- In an adjustable oil damper this sleeve turns around a fixed pressure tube and throttles the oil that leaves it.
- Heights from the housing's floor, on which tube and sleeve both stand.
- Tube: 23.97 mm outside, 56 high. Four tapering grooves, 0.6 mm wide, run round it at 31.5, 35, 38.5 and 42, each over 270°.
- Housing: bore 27 mm up to 10, where the sleeve must be held fast; 28 mm above.
- A 3 x 4 dowel at height 3 points inward from the sleeve into a recess of the tube and limits the turn. It marks the same angle as the oil outlets.
- Oil pressure in the grooves: up to 180 bar. Silicone oil, 5 to 60 °C.
- Leakage past the sleeve spoils the setting.
- 1,500 a year.

Leakage decides this part. The bore is ground to 24 mm, which leaves 0.03 mm on the tube, and the length of 52 mm carries the fit 10 mm past the top groove. C45 steel, quenched and tempered, then turned and ground, does the job.

The outside is 27.06 mm, a 0.06 mm press fit in the housing's lowest 10 mm. Pressing closes the bore there, so I open it to 24.2 mm up to height 12 and keep the close fit above. The wall is 1.53 mm. Even with 180 bar over the whole bore, the hoop stress is 18 × 12 / 1.53 = 141 MPa in the full wall. The 2 mm oil holes stand 3.5 mm apart, though, and the 1.5 mm left between them carries 141 × 3.5 / 1.5 = 329 MPa. Normalised C45 bar of this size may yield at about 305 MPa, so it has to be quenched and tempered, which gives about 430 MPa.

Four 2 mm holes sit in one row over the grooves. They are much wider than the 0.6 mm grooves, so the groove's depth under the hole meters the oil. The dowel's hole, 2.98 mm for a press fit, is in the same row at height 3.

The model, in OpenSCAD:

```openscad
// Metering sleeve.

$fn = 96;

METER_D = 27;
METER_SEAT = 10;
METER_L = 52;
METER_PRESS = 0.06;
METER_HOLE_D = 2;
METER_RELIEF_D = 24.2;  // where the press fit closes the sleeve's bore
DOWEL_H = 3;
DOWEL_HOLE_D = 2.98;
TUBE_D = 24;
ORIFICES = [for (k = [0:3]) 31.5 + 3.5 * k];  // heights of the tube's grooves

METER_RELIEF = [
    [METER_RELIEF_D, 0],
    [METER_RELIEF_D, METER_SEAT + 2],
    [TUBE_D - 0.4, METER_SEAT + 3]
];

// points are [diameter, height]
module half_section(points) {
    polygon([for (p = points) [p[0] / 2, p[1]]]);
}

module ring_outline(d, bore, length, edge) {
    half_section([
        [bore + 2 * edge, 0], [d - 2 * edge, 0], [d, edge], [d, length - edge], [d - 2 * edge, length],
        [bore + 2 * edge, length], [bore, length - edge], [bore, edge]
    ]);
}

module radial_hole(d, z) {
    translate([0, 0, z])
        rotate([0, 90, 0])
            cylinder(d = d, h = METER_D);
}

difference() {
    rotate_extrude()
        difference() {
            ring_outline(METER_D + METER_PRESS, TUBE_D, METER_L, 0.3);
            half_section(concat([[0, 0]], METER_RELIEF, [[0, METER_SEAT + 3]]));
        }
    for (z = ORIFICES)
        radial_hole(METER_HOLE_D, z);
    radial_hole(DOWEL_HOLE_D, DOWEL_H);
}
```
